- Job: carry the electronics and ball launcher of a small floating robot. Students look through it at the wiring; every gram counts.
- Datum: x from the centre line, y aft, in mm. Bolts are M3.
- On top: 25.4 square cross tubes at y 40 and 310. Below: leg heads 42 wide at x ±108. Shared bolts: x ±12, ±100, ±116.
- Screws inside the tubes, heads 5.7, are driven from below: x ±26 at y 40; x -82, -72, 28, 52 at y 310.
- Rails below, between x ±7 and ±20.
- Launcher, 0.3 kg: x -30, 50; y 160, 218.
- Circuit board, 120 x 66, to be shielded from splashes below: x -84, 2; y 232, 290.
- Regulator: x -78; y 201, 251. Button panel: x -80; y 119, 147.
- Capacitor, 25 diameter: (0, 13). Switch, 12 diameter: (70, 245).
- Leads rise near (-53, 187) and (72, 280).
- One a year.

The plate has to be clear, light and full of holes in fixed places. I take 3 mm polycarbonate sheet, which drills and routes without cracking easily at the holes, and needs no tooling for a single piece.

The outline follows what it carries. It is 180 mm wide between the tubes, which leaves 6 mm outside the board's outer screws. At each tube it widens to 258 mm to cover the leg heads. Ahead of the front tube only a 56 mm nose remains, for the capacitor.

Six windows take out about 14,000 mm², or 14,000 x 3 x 0.0012 = 50 g. Two of them are also the ways up for the leads. None lies under the circuit board, so splashes from below meet closed sheet there.

Screws that clamp the deck get 3.4 mm holes. Where a screw points up through a tube's top, the hole is 6.5 mm, so that its head and the driver pass. All outer corners have a 4 mm radius.

The model, in FreeCAD:

```python
"""Deck."""

import FreeCAD as App
import Part
from FreeCAD import Vector

SIDES = (-1, 1)
M3_CLEAR = 3.4
LEG_X = 108
LEG_YS = (46, 316)
LEG_W = 42
ANGLE_HOLE_X = 8
TUBE_AHEAD = 6
DECK_T = 3
DECK_W = 180
DECK_BOW_Y = -4
DECK_NOSE_W = 56
DECK_WINDOWS = ((-45, 107, 46, 82), (50, 107, 56, 82), (-53, 187, 26, 56), (72, 280, 16, 16), (22, 189, 80, 38), (0, 107, 12, 82))  # x, y, across, along; none lies under the board
TUBE = 25.4
ACCESS_D = 6.5
RAIL_BOLT_X = 12
FRONT_Y, REAR_Y = TUBE_YS = [y - TUBE_AHEAD for y in LEG_YS]
TUBE_BOLT_XS = [s * x for s in SIDES for x in (RAIL_BOLT_X, LEG_X - ANGLE_HOLE_X, LEG_X + ANGLE_HOLE_X)]
BASE_EAR_X = 26
BARREL_X = 26
NIP_Y = 189
POST_XS = (-56, 24)
POST_Y = 29
CAN_Y = 13
CAN_D = 25
REGULATOR_X = -78
REGULATOR_Y = 226
REGULATOR_PITCH = 50
RELAY_BOLT_XS = (-82, -72)
STOP_X = 40
STOP_PITCH = 24
SWITCH_AT = (70, 245)
PANEL_Y = 133
PANEL_HOLE = (10, 14)
BOARD_AT = (-28, 261)
BOARD_L = 120
BOARD_W = 66
BOARD_EDGE = 4
BOARD_HOLES = [(x, j * (BOARD_W / 2 - BOARD_EDGE)) for x in (BOARD_EDGE - BOARD_L / 2, BOARD_L / 4) for j in (-1, 1)]  # all clear of the launcher


def about(size, middle=0):
    return middle - size / 2, middle + size / 2


STAND_FEET = [(BARREL_X + x, NIP_Y + i * POST_Y) for x in POST_XS for i in (-1, 1)]
PANEL_FEET = [(PANEL_HOLE[0] - DECK_W / 2, PANEL_Y + i * PANEL_HOLE[1]) for i in (-1, 1)]
BOARD_FEET = [(BOARD_AT[0] + x, BOARD_AT[1] + y) for x, y in BOARD_HOLES]
TUBE_BOLTS = [(x, y) for x in TUBE_BOLT_XS for y in TUBE_YS]
REGULATOR_FEET = [(REGULATOR_X, y) for y in about(REGULATOR_PITCH, REGULATOR_Y)]
BASE_BOLT_XS, STOP_BOLT_XS = about(2 * BASE_EAR_X), about(STOP_PITCH, STOP_X)


def plate(across, along, x, y):
    """A plate as thick as the deck, centred on x, y."""
    return Part.makeBox(across, along, DECK_T, Vector(x - across / 2, y - along / 2, 0))


def round_corners(shape, radius):
    return shape.makeFillet(radius, [e for e in shape.Edges if e.BoundBox.ZLength > DECK_T / 2])


def holes(diameter, points):
    return [Part.makeCylinder(diameter / 2, DECK_T, Vector(x, y, 0)) for x, y in points]


def make_deck():
    body = plate(DECK_W, REAR_Y - FRONT_Y, 0, (FRONT_Y + REAR_Y) / 2)
    nose = plate(DECK_NOSE_W, FRONT_Y - DECK_BOW_Y, 0, (DECK_BOW_Y + FRONT_Y) / 2)
    tubes = [plate(2 * LEG_X + LEG_W, TUBE, 0, y) for y in TUBE_YS]
    deck = round_corners(body.multiFuse([nose] + tubes).removeSplitter(), 4)

    cuts = [round_corners(plate(across, along, x, y), 5) for x, y, across, along in DECK_WINDOWS]
    cuts += holes(M3_CLEAR, TUBE_BOLTS + STAND_FEET + PANEL_FEET + BOARD_FEET + REGULATOR_FEET)
    cuts += holes(ACCESS_D, [(x, FRONT_Y) for x in BASE_BOLT_XS] + [(x, REAR_Y) for x in RELAY_BOLT_XS + STOP_BOLT_XS])
    cuts += holes(CAN_D + 0.3, [(0, CAN_Y)])
    cuts += holes(12.2, [SWITCH_AT])
    return deck.cut(cuts)


result = make_deck()
Part.show(result)
```
